- Closes a fogging basin, carries the fog pipe and steers the fan's air.
- Datum: basin rim plane, centre. The rim is 240 x 200 mm outside, R16, wall 3, with a flange 16 mm wide.
- M4 holes in the flange: (±50, ±109), (±104, ±109), (±129, ±70), (±129, 0).
- Between them lies a foam gasket of 3 mm with 8 mm holes, to be squeezed to 2 mm and no further.
- The fan blows in through the front wall (-y): bore 57 mm, centre at z -34. The heads of its upper screws, 9 mm across, stand 4 mm in from the wall at x ±25, z -9. Its air must sweep the liquid, whose surface is at z -97 at most.
- The fog pipe's plug, 73 mm across and 26 long, carries an O-ring of 69.4 root and 2.5 cord, 14 mm below its 80 mm collar. The collar rests at z 35; pipe and head weigh about 1.1 kg and pull off by hand.
- A shelf lies at z 11.5, with a 92 mm hole in the middle.
- 1,200 a year; disinfectant fog.

Three jobs in one moulding of polypropylene, which bears the fog: seal, pipe socket and air guide.

The plate is 272 x 232 x 3 mm and follows the flange. Under each of the 14 screws a 7.6 mm boss, 2 mm high, passes through the gasket's hole and stops on the flange, so the foam is always squeezed to 2 mm. A rib 12 mm deep runs inside the rim and stiffens the edge between screws.

The socket rises 30 mm, with an 80 mm top for the collar to rest on. Its bore has 0.6° draft and measures about 73.7 mm at the O-ring, which squeezes the cord by 13%. A 2 mm lead-in guides the ring. The socket fits through the shelf's hole with almost 6 mm to spare.

A baffle, 220 mm wide, hangs 70 mm down in front of the fan. It covers the fan's whole bore and leaves 29 mm over the liquid, where air can turn down and pass. It runs into the rib on both sides and leaves only 7 mm at each end. A baffle of 140 mm would cover the bore too, but its ends would stop 47 mm short of the side walls, and much of the air would slip round them and miss the liquid.

The part in CadQuery (millimetres):

```python
"""Basin lid. The plate's underside lies on z = 0, which is 2 mm above the basin's rim."""

import math
import cadquery as cq


def tan(degrees):
    return math.tan(math.radians(degrees))


def four(x, y):
    return [(x, -y), (-x, -y), (x, y), (-x, y)]


WALL = 3
CORE_DRAFT = 0.6
CLEAR = {3: 3.4, 4: 4.5, 5: 5.5, 6: 6.6, 8: 9}
BASIN = (240, 200, 162)
BASIN_R = 16
BASIN_FLANGE = 16
LID_SCREW_X, LID_SCREW_Y = BASIN[0] / 2 + 9, BASIN[1] / 2 + 9
LID_SCREWS = four(50, LID_SCREW_Y) + four(104, LID_SCREW_Y) + four(LID_SCREW_X, 70) + [(LID_SCREW_X, 0), (-LID_SCREW_X, 0)]
GASKET_GAP = 2
LID_BOSS = 7.6
LID_RIB = (2, 12)
LID_RIB_INSET = 8.5
BAFFLE = (220, 2.6, 70)  # its ends run into the rib, so that little air slips round them
BAFFLE_Y = -72
MAST_D, MAST_BORE = 80, 74  # PVC pipe 80 x 3
SOCKET_H = 30


def grown(outline, by):
    return outline[0] + 2 * by, outline[1] + 2 * by, outline[2] + by


def rounded(length, width, radius):
    return cq.Sketch().rect(length, width).vertices().fillet(radius)


BASIN_OUTLINE = (*BASIN[:2], BASIN_R)
SOCKET_THROAT = MAST_BORE / 2 - SOCKET_H * tan(CORE_DRAFT)

top = WALL + SOCKET_H
plate = (
    cq.Workplane("XY")
    .placeSketch(rounded(*grown(BASIN_OUTLINE, BASIN_FLANGE)))
    .extrude(WALL)
)

# the screws clamp through bosses, which set the gasket's squeeze
bosses = cq.Workplane("XY").pushPoints(LID_SCREWS).circle(LID_BOSS / 2).extrude(-GASKET_GAP)
lid = (
    plate.union(bosses)
    .faces(">Z")
    .workplane(origin=(0, 0, 0))
    .hole(2 * SOCKET_THROAT)
    .faces(">Z")
    .workplane(origin=(0, 0, 0))
    .pushPoints(LID_SCREWS)
    .hole(CLEAR[4])
)

# a rib stiffens the edge
rib_core = (
    cq.Workplane("XY")
    .placeSketch(rounded(*grown(BASIN_OUTLINE, -LID_RIB_INSET - LID_RIB[0])))
    .extrude(-LID_RIB[1], taper=-CORE_DRAFT)
)
rib = (
    cq.Workplane("XY")
    .placeSketch(rounded(*grown(BASIN_OUTLINE, -LID_RIB_INSET)))
    .extrude(-LID_RIB[1], taper=CORE_DRAFT)
    .cut(rib_core)
)

# the mast's socket
socket = (
    cq.Workplane("XZ")
    .polyline([
        (SOCKET_THROAT, WALL),
        (MAST_D / 2 + SOCKET_H * tan(CORE_DRAFT), WALL),
        (MAST_D / 2, top),
        (MAST_BORE / 2 + 1, top),
        (MAST_BORE / 2, top - 2),
    ])
    .close()
    .revolve(360, (0, 0, 0), (0, 1, 0))
)

# the baffle turns the fan's air down onto the liquid
baffle = (
    cq.Workplane("XY")
    .center(0, BAFFLE_Y)
    .rect(*BAFFLE[:2])
    .extrude(-BAFFLE[2], taper=CORE_DRAFT)
)

result = lid.union(rib).union(socket).union(baffle)
```
